An operator wears the console of a demolition machine on a belt, and sets it down on the machine's flat hood. A bracket at each end of the console carries it in both cases.

In side view, u runs up the console's face and w out of it:

- Console's back plate: its inner side is at w = −57, with M4 screws at u = −36 and 14. Under the bracket it runs from u = −46 to 24.
- Belt fitting: hand-tightened M8 screw through the side at (0, −40).
- Guard rail over the controls: 10 mm round bar, glued in at u = −100, square to the face, its end at w = −30.
- Hood: the console rests at 62°, so the hood's surface passes through (−124, −14) and (−73, −110).
- The console weighs under 5 kg, and gets dropped and rained on.
- Make 300 a year.

Everything this bracket joins lies in one plane, so it can be a flat profile, laser-cut from plate, with the holes added afterwards. The same profile serves both ends. Aluminium 5052 keeps the worn weight down and stands rain.

The rail sets the thickness. A 10.1 mm socket in 15.9 mm plate leaves 2.9 mm of wall on each side, and 1.9 mm at its mouth, where the plate's edges are chamfered. The socket is drilled 16 mm deep from a top edge at w = −14, which gives the glue more than one and a half diameters. The same thickness gives the belt's M8 thread two diameters, which suits a screw that is undone daily.

The foot is a straight edge on the hood's line, 109 mm long before its corners are rounded, so the console stands without rocking. Above it the profile narrows to a strip along the back plate, with two M4 threads 9 mm deep. Its free outer corners are rounded by at least 4 mm, so no point presses on the operator. The edges round both faces come sharp off the laser, and would press on the operator all the same, so they are chamfered by 1 mm. The corner at the back plate's end is rounded by 2 mm, which lets the chamfer run right round the profile.

CAD program (CadQuery, mm):

```python
"""Console rest. x is u, y is w, and z runs through the plate's thickness; the foot stands on the hood."""

import math
import cadquery as cq

T16 = 15.88
PITCH = {3: 0.5, 4: 0.7, 5: 0.8, 6: 1, 8: 1.25, 10: 1.5, 12: 1.75, 16: 2}
HOOD_TOP = 688
CONSOLE_AT = (64, -584, 804)
CONSOLE_TILT = 62
CONSOLE_DEEP = 57
WING_DROP = 14
BELT_SCREW = (0, -40)
REST_SCREWS = (-36, 14)
RAIL_Y = -100
RAIL_D = 10
RAIL_SINK = 16


def polar(length, angle, origin=(0, 0)):
    return origin[0] + length * math.cos(math.radians(angle)), origin[1] + length * math.sin(math.radians(angle))


def heading(a, b):
    return math.degrees(math.atan2(b[1] - a[1], b[0] - a[0]))


def outline(*points):
    """A closed polygon; the third number rounds each corner."""
    turns = []
    for before, here, after in zip(points[-1:] + points[:-1], points, points[1:] + points[:1]):
        radius, back = here[2], heading(here, before)
        half = ((heading(here, after) - back + 180) % 360 - 180) / 2
        run = radius / math.tan(math.radians(abs(half)))
        turns.append((polar(run, back, here), polar(math.hypot(run, radius) - radius, back + half, here), polar(run, back + 2 * half, here)))
    start, middle, end = turns[0]
    profile = cq.Workplane("XY").moveTo(*start).threePointArc(middle, end)
    for start, middle, end in turns[1:]:
        profile = profile.lineTo(*start).threePointArc(middle, end)
    return profile.close()


def turned(plane, *steps):
    """A turned piece about the plane's y axis, from (diameter, y)."""
    return cq.Workplane(plane).polyline([(d / 2, y) for d, y in steps]).close().revolve(360, (0, 0, 0), (0, 1, 0))


def pointed(diameter, depth, plane):
    """The tool for a blind hole along the plane's -y, with the drill's point beyond that depth."""
    return turned(plane, (0, 0), (diameter, 0), (diameter, -depth), (0, -depth - 0.3 * diameter))


def tapped(size, depth, plane):
    """The tool for a blind tapped hole along the plane's -y: the thread, three pitches of core hole, and the drill's point."""
    core, floor = round(size - PITCH[size], 1), depth + 3 * PITCH[size]
    return turned(plane, (0, 0), (size, 0), (size, -depth), (core, -depth), (core, -floor), (0, -floor - 0.3 * core))


def facing(point, way):
    """A plane at point with its y along way, which is square to z."""
    return cq.Plane(origin=point, xDir=(way[1], -way[0], 0), normal=(0, 0, 1))


slope = math.radians(CONSOLE_TILT)
foot = [((HOOD_TOP - CONSOLE_AT[2] - z * math.cos(slope)) / math.sin(slope), z, 4) for z in (-WING_DROP, -110)]

rest = outline((24, -CONSOLE_DEEP, 2), (24, -22, 10), (-60, -WING_DROP, 40), *foot, (-50, -100, 8), (-50, -CONSOLE_DEEP, 3)).extrude(T16)
rest = rest.faces("|Z").edges().chamfer(1)  # sharp off the laser, and worn against the body
rest = rest.faces(">Z").workplane(origin=(0, 0, 0)).pushPoints([BELT_SCREW]).hole(8)

for y in REST_SCREWS:
    rest = rest.cut(tapped(4, 9, facing((y, -CONSOLE_DEEP, T16 / 2), (0, -1, 0))))
rest = rest.cut(pointed(RAIL_D + 0.1, RAIL_SINK, facing((RAIL_Y, -WING_DROP, T16 / 2), (0, 1, 0))))

result = rest
```
